A hand can enter the gap under the chin of our robot's shoulder. Behind the gap a chain runs up and down, and above it, on the far side, there is a belt. This part keeps fingers from both.

All sizes are from the tilt axis; "behind" is away from the tool.
- It stands on a 12 mm deck whose top is 97 below the axis, with 3.4 holes 26 behind and 45 to either side.
- The chain is 50 wide; its front face hangs 42 behind.
- Two plates of 57 radius turn with the shoulder, from 27 to 35 on each side. Between them is a drum of 42 radius. Outside the near one, a hub and a reducer of up to 57.5 radius fill the room out to 60. Outside the far one is a stub, of 40 radius for 4 mm and of 14.5 from there on; the motors' leads hang in a loop under it, down to 44 below the axis.
- A cuff on the hood turns round all this with an inner radius of 60.
- Fixed cover liners start 68 out, and fixed side frames 79 out. In front of the chain, the liners' sill lies 9.3 above the deck and ends 28.1 behind the axis.

The shoulder tilts 30° down and 45° up. The load is a pushing hand. We build 100 a year.

Two dangers call for two kinds of barrier in one piece: an upright wall for the chain, and curved aprons for what lies above.

The wall is 2.5 thick, 134 wide and 44 high. Its rear face is 31 behind the axis, which leaves 11 mm to the chain. Its top 18 mm runs on to 77 on each side, through the liners, and ends 2 mm short of the side frames, so there is no way round it.

From the wall, aprons curve forward under drum and stub through 132°. Their outer radius is 57.4, which leaves 2.6 mm to the turning cuff. The drum's apron stops 1.5 mm short of each turning plate. The stub's has a short extension out to 77.

Two 8 mm posts stand on the deck, with M3 threads for screws M3 x 20 from below. Each has a flat against the wall and is welded to it down both sides.

Wall and aprons are cut from 2.5 mm steel sheet, the aprons are rolled, and all is welded in a jig, the only tool that 100 a year need. It is painted dark, with its threads plugged, and weighs some 0.34 kg.

Printed in PA12, with a modulus of 1700 MPa, a guard with walls of 2.4 is too soft for a pushing hand. Only 10 N, a quarter turn from the wall, bends the stub's apron by π × 10 × 56.2³ / (4 × 1700 × 42.6) = 19 mm, even if it were 37 wide all along; 100 N at the wall's top bends that by 10.8 mm, almost onto the chain. In steel, the same 100 N bends the wall by less than 0.1 mm. Under 50 N at its very tip, 132° from the wall, the stub's apron bends by 1.4 × 50 × 56.2³ / (210000 × 35.2) = 1.7 mm, even if it were only 27 wide all along. The wall below it, 48 high up to the apron and on a lever of at most 102 mm, adds no more than 50 × 102² × 48 / (210000 × 48.2) = 2.5 mm, even if only 37 of its width bears the push. With the 2.6 mm to the cuff, that opens a gap of at most 6.8 mm, too narrow for a finger. The push tips the guard about the wall's rear edge, 5 mm behind the screws, and pulls the nearer one with up to 50 × 102 / 5 = 1020 N, about a third of what an M3 of class 8.8 bears.

The model, in CadQuery:

```python
"""Chain guard. A wall behind the gap under the chin keeps fingers from the chains; its two aprons, round drum and stub, keep them from the belt.
The origin is on the floor, in the axis on which the column turns; z is up and the arm points to -x. The tilt axis lies at x = -91, z = 614."""

import math
import cadquery as cq

J2_X, J2_Z = -91, 614
LINER_Y = 68
DECK_T = 12
DECK_Z = 505
FRAME_Y = 79
GUARD_X, GUARD_R, GUARD_SCREWS = -60, 57.4, [(-65, -45), (-65, 45)]
FEED_Y = 27
FEED_T = 8


def polar(r, angle, centre=(0, 0)):
    return centre[0] + r * math.cos(math.radians(angle)), centre[1] + r * math.sin(math.radians(angle))


def block(xs, ys, zs):
    size = [abs(b - a) for a, b in (xs, ys, zs)]
    return cq.Workplane("XY", origin=(min(xs), min(ys), min(zs))).box(*size, centered=False)


THREAD = 3  # M3, tapped right through each post and drawn at its outer diameter
SHEET = 2.5  # steel, welded: printed in PA12, the aprons would give way to a hand

deck, top, face = DECK_Z + DECK_T, J2_Z - 53, (GUARD_X - SHEET, GUARD_X)


def apron(start, y0, y1, end=302):
    """A curved sheet round the tilt axis, from y0 to y1."""
    axis, middle, inner = (J2_X, J2_Z), (start + end) / 2, GUARD_R - SHEET
    return (
        cq.Workplane("XZ", origin=(0, y0, 0))
        .moveTo(*polar(GUARD_R, start, axis))
        .threePointArc(polar(GUARD_R, middle, axis), polar(GUARD_R, end, axis))
        .lineTo(*polar(inner, end, axis))
        .threePointArc(polar(inner, middle, axis), polar(inner, start, axis))
        .close()
        .extrude(y0 - y1)
    )


guard = block(face, (1 - LINER_Y, LINER_Y - 1), (deck, top))
guard = guard.union(block(face, (2 - FRAME_Y, FRAME_Y - 2), (top - 18, top)))  # wings reach through the liners to the side frames
for start, *lane in ((170, 1.5 - FEED_Y, FEED_Y - 1.5), (170, FEED_Y + FEED_T + 5, LINER_Y - 1), (258, LINER_Y - 1, FRAME_Y - 2)):
    guard = guard.union(apron(start, *lane)).union(block(face, lane, (top - 2, J2_Z - 47.5)))

screws = cq.Workplane("XY", origin=(0, 0, deck)).pushPoints(GUARD_SCREWS)
guard = guard.union(screws.circle(8 / 2).extrude(8.5))
guard = guard.cut(screws.circle(THREAD / 2).extrude(8.5))

result = guard
```
